A terahertz measuring head has its splitter in a round room that opens at the front. The room needs a lid that keeps out coarse dust and light, and that a technician takes off to clean or set the optics.

- The head's front face is 82 mm square with 7 mm corner chamfers, and its outer edge is broken by 0.5 mm.
- The room is Ø56, central. The splitter ends 20 mm below the face.
- Four M3 threads, 7 mm deep, lie 36 mm from the centre, on the two centre lines.
- The head moves among people, so nothing may project that could catch a sleeve, and edges must be safe to touch.
- The lid carries no load but handling. The head counts against the robot's payload.
- Yearly need: 1,000.

A flat plate does this job. I mill it from 6061-T6 in two set-ups, then tumble and black anodise it, to match a machined head.

It follows the head's outline, 82 mm square with 7 mm corners, so that the sides run through. Thickness is 4 mm: an M3 countersink, Ø7.1 at its mouth, then sinks the screw head flush and still leaves metal below the cone. M3 × 8 screws engage 4 mm of thread. The countersinks end 0.95 mm from the front edge's chamfer, which is enough for a lid without load.

A dish of Ø56 at its rim is milled 2 mm deep into the outside. It saves weight and leaves 2 mm over the room. The front edge is chamfered by 0.5 mm and the back edge by 0.3 mm. Six small Ø2.5 holes go through the plate; all lie outside the Ø56 room, against the solid face, so they let in no light.

CAD program (CadQuery, mm):

```python
"""Head cover."""

import cadquery as cq

LEAD_IN = 0.5
EDGE_BREAK = 0.3  # on cut edges that a hand meets
HEAD_W = 82
HEAD_CORNER = 7
HEAD_COVER = 4
HEAD_DISH, HEAD_SCREW_R = 56, 36
HEAD_HOLES = [(30, 30), (30, 15), (23, -33)]
CLEAR = {2.5: 2.9, 3: 3.4, 4: 4.5, 5: 5.5, 6: 6.6, 8: 9}
SINK = {2.5: 6, 3: 7.1, 5: 12}  # countersinks for ISO 10642


dish = (
    cq.Workplane("XZ")
    .polyline([
        (0, HEAD_COVER),
        (HEAD_DISH / 2, HEAD_COVER),
        (HEAD_DISH / 2 - 1, HEAD_COVER - 1),
        (HEAD_DISH / 2 - 1, HEAD_COVER / 2),
        (0, HEAD_COVER / 2),
    ])
    .close()
    .revolve(360, (0, 0, 0), (0, 1, 0))
)

cover = (
    cq.Workplane("XY")
    .rect(HEAD_W, HEAD_W)
    .extrude(HEAD_COVER)
    .edges("|Z")
    .chamfer(HEAD_CORNER)
    .faces(">Z")
    .edges()
    .chamfer(LEAD_IN)
    .faces("<Z")
    .edges()
    .chamfer(EDGE_BREAK)
    .cut(dish)
)

cover = (
    cover.faces(">Z")
    .workplane(origin=(0, 0, HEAD_COVER))
    .polarArray(HEAD_SCREW_R, 0, 360, 4)
    .cskHole(CLEAR[3], SINK[3], 90)
)

cover = (
    cover.faces(">Z")
    .workplane(origin=(0, 0, HEAD_COVER))
    .pushPoints([(way * x, y) for x, y in HEAD_HOLES for way in (-1, 1)])
    .hole(2.5)
)

result = cover
```
